Robot arms built from bus servos need a link that sits on one servo's horn and carries the next servo crosswise. It is used at the elbow and in the hand of both arms: 120 a year.

Datum: the first horn's face and axis. The horn is 20.5 mm across, with a pilot 8 across and 1.5 high and four M2 threads on a 16 circle. An acetal ring round it, 28 outside, backs the link against knocks. The next servo's output axis crosses at right angles, 47 out. Its case is 28.5 wide and 34 deep, and its tail reaches 35.25 back toward the horn. Both of its sides have M2.5 threads, 4 and 28 behind the output axis and 12 apart. In the hand, a palm lies against one side. If the hand is blocked while the shoulder stalls, the link sees 2.5 N m of bending. Indoor use.

A U of sheet does this with one blank and two bends: 2 mm aluminium, laser-cut, tumbled and anodised black, since it shows. The cheeks stand 28.9 mm apart. That is 0.2 mm of play at each side, so the servo slides in, and its screws draw the cheeks up.

The cheeks are 30 mm wide and 47.5 high, enough to carry both rows of screws. Between the web and the servo's tail, 9.7 mm remain for the heads of the four M2 screws. An 8.2 mm hole takes the horn's pilot.

Bent across the cheeks, the 2.5 N m become 81 N in each cheek, 9.8 mm from the horn's screws; through the web's section between the screw holes that is about 47 MPa. Bending toward the cheeks' edges loads the web most. Each cheek then takes 1.25 N m, and pulls with one half of its width and pushes with the other: 62.5 N each, 20 mm apart. At the same 9.8 mm, through half of that section, that is about 73 MPa. The sheet yields near 190.

The part in CadQuery (millimetres):

```python
"""Servo holder. Its web goes on one servo's horn, and its cheeks hold the next servo, whose rounded tail leads it in."""

import cadquery as cq

CLEAR = {2: 2.4, 2.5: 2.9, 3: 3.4}  # ISO 273 medium
SHEET = 2
BEND_R = 2
BEND = SHEET + BEND_R
FIT = 0.2  # at each cheek of a fork or holder, so that the servo slides in; the screws draw the cheeks up
SERVO_W = 28.5
SERVO_D = 34
HORN_PCD = 16
HORN_PILOT = 8
SIDE_ROWS = (4, 28)
SIDE_PITCH = 12
HOLDER_REACH = 47
LOW = (True, True, False)

SIDE_HOLES = [(row, k * SIDE_PITCH / 2) for row in SIDE_ROWS for k in (-1, 1)]  # toward the tail, and along the output


def channel(inside, width, height, corner):
    """A U of sheet: the web lies on z = 0 and the cheeks rise at both ends of X."""
    space = (
        cq.Workplane("XY", origin=(0, 0, SHEET))
        .box(inside, 2 * width, height, centered=LOW)
        .edges("|Y and <Z")
        .fillet(BEND_R)
    )
    return (
        cq.Workplane("XY")
        .box(inside + 2 * SHEET, width, height, centered=LOW)
        .edges("|Y and <Z")
        .fillet(BEND)
        .cut(space)
        .edges("|X and >Z")
        .fillet(corner)
    )


side_holes = (
    cq.Workplane("YZ")
    .pushPoints([(y, HOLDER_REACH - row) for row, y in SIDE_HOLES])
    .circle(CLEAR[2.5] / 2)
    .extrude(SERVO_W, both=True)
)

holder = (
    channel(SERVO_W + 2 * FIT, SERVO_D - 4, HOLDER_REACH + 0.5, 3)
    .faces("<Z")
    .workplane(origin=(0, 0, 0))
    .hole(HORN_PILOT + 0.2)
    .polarArray(HORN_PCD / 2, 45, 360, 4)
    .hole(CLEAR[2])
    .cut(side_holes)
)

result = holder
```
